The tool of our demolition arm hangs on a hitch with two of these side plates, 200 mm apart.

From the lower pin's centre, x toward the tool and y up: the arm's pin at (0, 0) and the push link's pin at (85, 205), both 40 mm. Each pin is locked in the plate by a slit taper sleeve that grips the hole over 12 mm of depth from the outer face. The tool's mounting plate stands upright with its back at x = 135 and runs from y = −36 to 224.

The tilt linkage can put 9 kN·m on the hitch. On the left plate's outer face sits a small valve block, 48 × 44 mm, held by two M8 screws at (86, 131) and (118, 131).

Prying and knocks are normal. Make 300 a year, one pattern for left and right.

The pins lie 222 mm apart, so 9 kN·m means at least 9 / 0.222 = 41 kN at each, or 20 kN a plate. That alone would allow thin plate: the pins bear through their sleeves on 12 mm of it, and the stress there is only 20,000 / (40 × 12) = 42 MPa.

The thickness comes from the locking sleeves. They grip 12 mm deep, and 19 mm S355 holds them whole, with no ring welded on to thicken the hole. It also stands up to prying from the side.

The shape is two 48 mm radii round the pins, joined to a straight front edge of 235 mm. That edge meets the mounting plate and gives a long weld, within the plate's height at both ends. There is 28 mm of steel round each hole.

It is cut flat by laser, with pin holes of 36 mm. These are drilled in line to 40.08 mm, as modelled, once both plates are welded to the mounting plate: the pin has under 0.2 mm of play, which neither a laser cut through 19 mm nor the pull of the welds would leave it. The two M8 holes are tapped in every plate. Only the left one uses them, but one pattern means one stock number, and no wrong part at the welding bench.

The model, in build123d:

```python
"""Hitch plate."""

import math
from functools import cache
from build123d import *

T19 = 19.05


def lobe(centre, radius):
    """An outline passes round this circle. Its other entries are corners: (x, y) or (x, y, fillet)."""
    return (*centre, radius, "lobe")


def grid(xs, ys):
    return [(x, y) for x in xs for y in ys]


WELD_PLAY = 0.3
BOOM_PIN, LEG_PIN, SLIDER_PIN, JAW_PIN, COVER_PIN = 40, 30, 25, 20, 16
LUG = {BOOM_PIN: 40.08, LEG_PIN: 30.16, SLIDER_PIN: 25.4, JAW_PIN: 20.24, COVER_PIN: 16.27}  # stock inch drills; welded forks are drilled in line
BOOM_BOSS = (75, 122)
HITCH_PIN = (85, 205)
SHACKLE_HOLE = 22
HITCH_FACE = 135
TOOL_AXIS = 92
HITCH_SIDE = [lobe((0, 0), 48), (HITCH_FACE, -30), (HITCH_FACE, HITCH_PIN[1]), lobe(HITCH_PIN, 48)]
BALL_VALVE_AT = (-52, 47)
BALL_VALVE_SCREWS = grid((-16, 16), (-8,))


def frame(at, angle=0):
    return Pos(*at) * Rot(0, 0, angle)


def point(where, at):
    p = (where * Pos(*at)).position
    return (p.X, p.Y)


def path(corners, closed):
    """Lines and arcs through corners and, counter-clockwise, round lobes."""
    count = len(corners)
    centres = [Vector(c[0], c[1]) for c in corners]
    radii = [c[2] if len(c) == 4 else 0 for c in corners]
    runs = []
    for k in range(count if closed else count - 1):
        j = (k + 1) % count
        gap = centres[j] - centres[k]
        along = gap.normalized().rotate(Axis.Z, -math.degrees(math.asin((radii[j] - radii[k]) / gap.length)))
        out = Vector(along.Y, -along.X)
        runs.append([centres[k] + out * radii[k], centres[j] + out * radii[j], along])
    arcs = {}
    for k in range(0 if closed else 1, len(runs)):
        before, after = runs[k - 1], runs[k]
        if len(corners[k]) == 3:
            back = corners[k][2] * math.tan(math.radians(before[2].get_angle(after[2])) / 2)
            before[1], after[0] = before[1] - before[2] * back, after[0] + after[2] * back
        if len(corners[k]) > 2:
            arcs[k] = Edge.make_tangent_arc(before[1], before[2], after[0])
    return Wire([e for k, (a, b, _) in enumerate(runs) for e in (arcs.get(k), Edge.make_line(a, b)) if e])


def outline(corners):
    face = Face(path(corners, True))
    return face if face.normal_at().Z > 0 else -face


def holes(diameter, spots):
    """Round holes in the sketch at hand."""
    with Locations(*spots):
        Circle(diameter / 2, mode=Mode.SUBTRACT)


def boom_plate(corners, thickness, bosses, pins, taps=(), boss=BOOM_BOSS, eyes=()):
    with BuildPart() as part:
        with BuildSketch():
            add(outline(corners))
            if bosses:
                holes(boss[0] + WELD_PLAY, bosses)
            holes(LUG[BOOM_PIN], pins)
            if taps:
                holes(8, taps)
            if eyes:
                holes(SHACKLE_HOLE, eyes)
        extrude(amount=thickness)
    return part.part


@cache
def make_hitch_plate():
    valve = frame((HITCH_FACE + T19, TOOL_AXIS)) * frame(BALL_VALVE_AT)
    return boom_plate(HITCH_SIDE, T19, [], [(0, 0), HITCH_PIN], [point(valve, p) for p in BALL_VALVE_SCREWS])


result = make_hitch_plate()
```
